A vacuum pump stands in a closed case on top of a rack. The case is held above the rack's floor so that hose and cable can enter from below; this part is one of that plinth's two short sides.

1. Gap between the rack's floor sheet and the case's floor: 112 mm. The case's floor is welded on top.
2. The case is 560 mm long in this side's direction and 890 mm across it, and its edge overhangs this side's outer face by 70 mm.
3. The rack's floor is 1.5 mm sheet, drilled to suit. The fixing must be reachable from outside the plinth and from below.
4. A hose and a cable pass through 114 and 184 mm rearward of the middle, 55.5 mm up. Each needs a rubber ring that fits a 60 mm hole in sheet of 1.5 to 2.5 mm.
5. Case and pump weigh 55 kg, shared by two sides; allow triple for bumps.
6. 24 a year.

Half of 55 kg, tripled, is about 810 N on a 500 mm long wall, so thin sheet is ample. The rubber rings accept 1.5 to 2.5 mm, and I take 2 mm S235, which also welds easily to the case's floor.

The part is laser-cut and folded once into an L. The wall is 112 high. The foot turns outward by 35 mm and lies under the case's 70 mm overhang, where it adds nothing to the outline and its nuts can be held from outside. Two 6.6 mm holes for M6 sit 215 mm either side of the middle and 20 mm out from the face.

The two 60 mm holes leave 10 mm of sheet between them and about 26 mm above and below, so they stay clear of the bend. At 500 mm the side ends 30 mm inside the case at each end.

The model, in CadQuery:

```python
"""Near plinth side."""

import cadquery as cq

SQUARE = (50, 50, 2)
CLEAR = {3: 3.4, 4: 4.5, 5: 5.5, 6: 6.6, 8: 9, 10: 11, 12: 13.5, 16: 17.5}
SIDES = (-1, 1)  # in front of the middle, behind it
DECK_T = 2
SHEET = 1.5
WAY_D = 60
RACK_Z = (1558, 1893)  # the rack's two rails
RACK_FLOOR_Z = RACK_Z[0] + SQUARE[1] / 2
CASE, CASE_HALF = cq.Vector(2396, 0, 1935), (280, 445, 240)
CASE_FLOOR_Z = CASE.z - CASE_HALF[2] + SHEET
PLINTH_X = 250
PLINTH_FOOT = 35
PLINTH_BOLT_X = 215
PLINTH_WAYS = [(2510, 1640), (2580, 1640)]

PLINTH_H = CASE_FLOOR_Z - RACK_FLOOR_Z - SHEET

bolt_holes = (
    cq.Workplane("XY")
    .pushPoints([(s * PLINTH_BOLT_X, -20) for s in SIDES])
    .circle(CLEAR[6] / 2)
    .extrude(DECK_T)
)
way_holes = (
    cq.Workplane("XZ")
    .pushPoints([(x - CASE.x, z - RACK_FLOOR_Z - SHEET) for x, z in PLINTH_WAYS])
    .circle(WAY_D / 2)
    .extrude(-DECK_T)
)

# Sheet of thickness DECK_T, bent at an inside radius of DECK_T.
result = (
    cq.Workplane("YZ")
    .moveTo(-PLINTH_FOOT, 0)
    .lineTo(-DECK_T, 0)
    .tangentArcPoint((DECK_T, 2 * DECK_T), relative=False)
    .lineTo(DECK_T, PLINTH_H)
    .lineTo(0, PLINTH_H)
    .lineTo(0, 2 * DECK_T)
    .tangentArcPoint((-DECK_T, DECK_T), relative=False)
    .lineTo(-PLINTH_FOOT, DECK_T)
    .close()
    .extrude(PLINTH_X, both=True)
    .cut(bolt_holes)
    .cut(way_holes)
)
```
